- Carries the turning lever of a door latch on the side of a cargo box. Two per box, 80 a year, in salt rain.
- Datum: middle of the lever's upright pin; x outward from the box, y away from the door, z up.
- Box wall: flat, at x −11.
- Pin: Ø4 × 60 mm, knurled, to be held fast here.
- Lever: 52 mm high, with a 1 mm spring washer at one end. Its barrel is Ø16, with a gap of 130° cut down to radius 5.5 along its whole height.
- The lever must stop at both ends of a 90° swing. When shut, the middle of the barrel's gap lies 45° away from the stop's middle, which faces the wall.
- Rivets, Ø3, into the wall at y 0 and 22, z ±20.
- The door pulls with up to 50 N toward −y.

The base is a fork on a plate, with a stop inside it. Printed PA12 makes all three in one piece, and doesn't rust.

Two ears, 6 mm thick, stand 53 mm apart: 52 for the lever and 1 for the washer. They are 15 mm wide at the pin and broaden to 19.5 mm at the plate on the side away from the door, which braces them against the pull. The pin's holes are 3.9 mm, so its knurl bites and nothing else need hold it.

The stop is a rib on the wall side, from radius 6.3 to 11 and 40° wide. In the barrel's 130° gap that leaves 130 − 40 = 90° of swing, with a solid face at each end. It is 30 mm high, to spread the blow.

The plate is 37 × 65 mm and 2 mm thick. Four holes of 3.4 mm spread the 50 N over the rivets.

The part in FreeCAD (millimetres):

```python
"""Latch base."""

import math
import FreeCAD as App
import Part
from FreeCAD import Vector

M3_CLEAR = 3.4
PIN_SEAT = 3.9
BOX_W = 302
LATCH_X = 162
LOOP_H = 52
EAR_T = 6
LATCH_RIVETS, LATCH_ROOT_RIVETS, LATCH_BASE_T, WAVE_H = [(22, -20), (22, 20)], [(0, -20), (0, 20)], 2, 1


def sin(angle):
    return math.sin(math.radians(angle))


def cos(angle):
    return math.cos(math.radians(angle))


def prism(points, start, end):
    corners = [Vector(x, y, start) for x, y in points]
    face = Part.Face(Part.makePolygon(corners + corners[:1]))
    return face.extrude(Vector(0, 0, end - start))


LATCH_WALL = BOX_W / 2 - LATCH_X
FORK = (LOOP_H + WAVE_H) / 2  # half the room between the ears

width, length = 37, 2 * (FORK + EAR_T)
base = Part.makeBox(LATCH_BASE_T, width, length, Vector(LATCH_WALL, 11 - width / 2, -length / 2))
base = base.makeFillet(3, [e for e in base.Edges if e.BoundBox.XLength > LATCH_BASE_T / 2])

parts = []
for way in (-1, 1):
    ear = prism([(LATCH_WALL + 1, -6), (6, -6), (6, 6), (LATCH_WALL + 1, 14)], way * FORK, way * (FORK + EAR_T))
    tip_edges = [e for e in ear.Edges if e.CenterOfMass.x > 5.9 and e.BoundBox.ZLength > EAR_T / 2]
    parts.append(ear.makeFillet(5, tip_edges))
parts.append(prism([(-r * cos(20), way * r * sin(20)) for r, way in ((6.3, 1), (11, 1), (11, -1), (6.3, -1))], -15, 15))  # the stop rib
base = base.multiFuse(parts).removeSplitter()

holes = [Part.makeCylinder(PIN_SEAT / 2, 80, Vector(0, 0, -40))]
for y, z in LATCH_RIVETS + LATCH_ROOT_RIVETS:
    holes.append(Part.makeCylinder(M3_CLEAR / 2, -LATCH_WALL, Vector(LATCH_WALL, y, z), Vector(1, 0, 0)))
base = base.cut(holes)

result = base
Part.show(result)
```
